Two of these side plates, 13.7 mm apart, join a lamp's arm to the post it swivels on. Take the centre of the round cover's screw as datum, x forward, y up.

- Arm pivots, 4 mm plain shanks: (19, 2.5) and (0.8, 13). Each has a 12 mm friction washer inside and a 10 mm spring stack outside.
- Post, two M4 screws: (-21, 7) and (-21, -7), with nuts 8.1 mm across corners.
- Stop pin, 3 mm ends: (-10.7, 14.3).
- Cover: a press-in M3 nut with a 4.2 mm shank at the datum.

The arm's tubes load each pivot with up to 1,380 N, shared by both plates. The arm's weight and a push on the head bring 27 N m to the post's screws. Pivots are clamped at 150 N. Dry indoor use; 40,000 plates a year.

The post's screws are the hard case. They stand 14 mm apart, so 27 N m puts 1,930 N on each, or 965 N on each plate's hole. In 1.52 mm sheet that is 965 / (4 × 1.52) = 159 MPa of bearing pressure. The pivots see about 113 MPa. S355 steel takes both.

A disc is the simplest outline under a round cover. The farthest hardware is the post's nuts, which reach 26.2 mm from the centre, so I make the radius 26.6 mm. That leaves more than 2 mm of steel outside the post's holes.

The pivot holes are 4.1 mm, close on the shanks, because play here shows at the far end of the arm. The post's holes are 4.2 mm and the stop pin's 3.1. All six are wider than the sheet is thick, so a progressive die punches them in one run. The plate is flat and serves on either side. Tumbling removes the burrs that would cut the washers, and the steel is then blackened.

The model, in CadQuery:

```python
"""Shoulder plate. A flat stamping; outline is the disc's radius."""

from math import cos, radians, sin
import cadquery as cq


def polar(length, angle):
    return cq.Vector(length * cos(radians(angle)), length * sin(radians(angle)))


M4_HOLE = 4.2
LOWER_RANGE = (40, 112.7)
TUBE = 12.7
PLATE_T = 1.52
PLATE_R = 26.6
CLINCH_HOLE = 4.2
PIVOT_HOLE = 4.1
PIN_D = 4
PIN_HOLE = 3.1
LOWER_PAIR = polar(21, -30)
S_FRONT = cq.Vector(19, 2.5)
S_REAR = S_FRONT - LOWER_PAIR
SHOULDER = cq.Vector(21, 679)
S_POST = [cq.Vector(-SHOULDER.x, y) for y in (-7, 7)]
STOP_ARM = 8
S_STOP = S_REAR - polar(STOP_ARM, LOWER_RANGE[0]) + polar((TUBE + PIN_D) / 2, LOWER_RANGE[0] + 90)
SHOULDER_HOLES = [(p, PIVOT_HOLE) for p in (S_FRONT, S_REAR)] + [(p, M4_HOLE) for p in S_POST] + [(S_STOP, PIN_HOLE), (cq.Vector(), CLINCH_HOLE)]


outline = PLATE_R
holes = SHOULDER_HOLES
thickness = PLATE_T

plate = cq.Workplane("XY").circle(outline)
for point, d in holes:
    plate = plate.moveTo(point.x, point.y).circle(d / 2)
plate = plate.extrude(thickness)

result = plate
```
